Design the shaft of a drone's outrunner motor. It turns in two bearings, carries the rotor's bell and holds the propeller.

Datum: the motor's mounting face, z = 0. The bearings have 4 mm bores; their inner rings, 5.6 mm outside, stand at z = 2.5 to 6.5 and 9 to 13. The bell's 5 mm bore runs from z = 14.3 to 17.5 and must stay fixed while the propeller's nut is run on. The propeller's hub, bored 5.05 mm, fills z = 17.5 to 24. An M5 lock nut, 5.8 high, sits on it.

An M2 × 4 screw with a 0.5 mm washer goes in from below and keeps the rotor in. The rotor must float endways by about 0.1 mm and never be clamped through the bearings. Lift is 14 N and speed up to 29,000 rpm. The bell and shaft must lift out for service. Four per drone, 4,000 a year.

Everything here is round and must run true at 29,000 rpm, so I turn it from 303 stainless, which cuts cleanly and needs no plating.

The journal is 3.99 mm, a sliding fit, so the rotor lifts out once the end screw is removed. Its lower end stops at z = 2.4, 0.1 mm below the bearing. The screw pulls the washer against the shaft, not the bearing, and that gap is the float. The end face is held to 0.03 mm either way.

Above the upper bearing a 5.4 mm neck rests on the inner ring only. A 7 mm flange then stops the bell at z = 14.3. The seat is 5.03 mm for a press fit in the bell's 5 mm bore, which I estimate holds 1.1 N m against 0.8 for the lock nut.

The M5 thread starts at z = 23, 1 mm inside the hub, so the nut can clamp it. The shaft ends at 30.5, above the nut's insert.

The part in build123d (millimetres):

```python
"""Motor shaft."""

from build123d import *

UP = (Align.CENTER, Align.CENTER, Align.MIN)
DOWN = (Align.CENTER, Align.CENTER, Align.MAX)
STATOR_H = 7
STATOR_Z = 6
BEARING_BORE = 4
BEARING_W = 4
TUBE_TOP = STATOR_Z + STATOR_H
BEARING_Z = (2.5, TUBE_TOP - BEARING_W)
BELL_TOP = 17.5
BOSS_Z = 14.3
SHAFT_D = 5
SHAFT_PRESS = 0.03
SHAFT_TOP = 30.5
SHAFT_FLANGE_D, SHAFT_FLANGE_T, SHAFT_NECK_D = 7, 1, 5.4
JOURNAL_D, END_FLOAT = BEARING_BORE - 0.01, 0.1  # 4 g6, so that the bell lifts out
SHAFT_END = BEARING_Z[0] - END_FLOAT
SHAFT_BORE, SHAFT_BORE_L = 2, 7
END_SCREW_D, END_TAP_L, END_DRILL_D, END_DRILL_L = 2, 4.5, 1.6, 6
EDGE = 0.3


def turned(points):
    """A solid of revolution about z from (radius, z) points."""
    with BuildPart(mode=Mode.PRIVATE) as body:
        with BuildSketch(Plane.XZ):
            Polygon(*points, align=None)
        revolve(axis=Axis.Z)
    return body.part


journal, press, stud, under = JOURNAL_D / 2, (SHAFT_D + SHAFT_PRESS) / 2, SHAFT_D / 2, BOSS_Z - SHAFT_FLANGE_T
body = turned([(0, SHAFT_END), (journal - EDGE, SHAFT_END), (journal, SHAFT_END + EDGE), (journal, TUBE_TOP), (SHAFT_NECK_D / 2, TUBE_TOP),
               (SHAFT_NECK_D / 2, under), (SHAFT_FLANGE_D / 2, under), (SHAFT_FLANGE_D / 2, BOSS_Z), (press, BOSS_Z), (press, BELL_TOP),
               (stud, BELL_TOP + EDGE), (stud, SHAFT_TOP - 2 * EDGE), (stud - 2 * EDGE, SHAFT_TOP), (0, SHAFT_TOP)])
with BuildPart() as shaft:
    add(body)
    with Locations((0, 0, SHAFT_TOP)):
        Cylinder(SHAFT_BORE / 2, SHAFT_BORE_L, align=DOWN, mode=Mode.SUBTRACT)
    with Locations((0, 0, SHAFT_END)):
        Cylinder(END_SCREW_D / 2, END_TAP_L, align=UP, mode=Mode.SUBTRACT)
        Cylinder(END_DRILL_D / 2, END_DRILL_L, align=UP, mode=Mode.SUBTRACT)

result = shaft.part
```
